Gas springs push a chest's lid open, and something must stop it at 68° before they reach their own end. Design the link that does so, one for each side of the lid. It joins a pin on the lid to a pin on the chamber wall. The pins are 258.3 mm apart with the lid shut and 413.5 mm apart at 68°, and the distance grows steadily in between. The lid may sink a little further when its gasket is pressed. Both pins are shoulder screws, 8 mm in diameter, with 4 mm between washer and head. At the stop a single link may have to take 750 N in tension: the gas springs' push plus someone leaning on the lid's front edge with 100 N. It works in warm, damp air at up to 60 °C and is wiped with ethanol. 800 pieces a year.

A flat link with a hole at one end and a 168 mm slot toward the other needs no other moving part. The hole turns on the lid's pin; the wall's pin runs in the slot, and the slot's far end is the stop. The near end is 5 mm beyond the shut position, so the link never holds the lid off its gasket.

Stainless 304 stands the damp and the ethanol uncoated, so no paint wears off in the slot. At 3.04 mm thick it has nearly 1 mm of play on the 4 mm shoulder. Hole and slot are 8.3 mm wide for the 8 mm pins.

With a width of 20 mm, 5.85 mm is left on each side of the slot: 750 / (2 × 5.85 × 3.04) = 21 MPa. The 6 mm of metal across the slot's end bends at roughly 75 MPa, still well below yield. It is laser-cut and passivated.

CAD program (build123d, mm):

```python
"""Lid stay."""

from math import cos, radians, tan
from build123d import *

THICK = 3.04
HALF_D = 370
SLOPE = 10
RISE = tan(radians(SLOPE))
TUBE = 50.8
FRAME_W = 14.5
FRAME_MID = FRAME_W + TUBE / 2
HINGE_T = 3
PIN_W = FRAME_W - HINGE_T / 2
PIN_U = (HALF_D + HINGE_T / 2) / cos(radians(SLOPE)) + PIN_W * RISE
LID_OPEN, STAY_TOP, STAY_FOOT = 68, (PIN_U - 150, FRAME_MID), (PIN_U - 400, -25)  # the stays stop the lid 4.6 mm short of the gas springs' end
STAY_W = 20
STAY_PLAY = 0.3
SHOULDER = (8, 4, 11)
STAY_SHUT, STAY_OPEN = ((Vector(STAY_TOP[0] - PIN_U, STAY_TOP[1] - PIN_W).rotate(Axis.Z, -a) + Vector(PIN_U, PIN_W) - Vector(STAY_FOOT)).length for a in (0, LID_OPEN))


def holes(d, points):
    with Locations(*points):
        Circle(d / 2, mode=Mode.SUBTRACT)


def slab(face, t):
    with BuildPart() as part:
        extrude(face, amount=t, dir=(0, 0, 1), clean=False)
    return part.part


with BuildSketch() as plan:
    SlotCenterPoint((STAY_OPEN / 2, 0), (STAY_OPEN, 0), STAY_W)
    holes(SHOULDER[0] + STAY_PLAY, [(0, 0)])
    end = STAY_OPEN - STAY_PLAY / 2
    SlotCenterPoint(((STAY_SHUT - 5 + end) / 2, 0), (end, 0), SHOULDER[0] + STAY_PLAY, mode=Mode.SUBTRACT)

result = slab(plan.sketch, THICK)
```
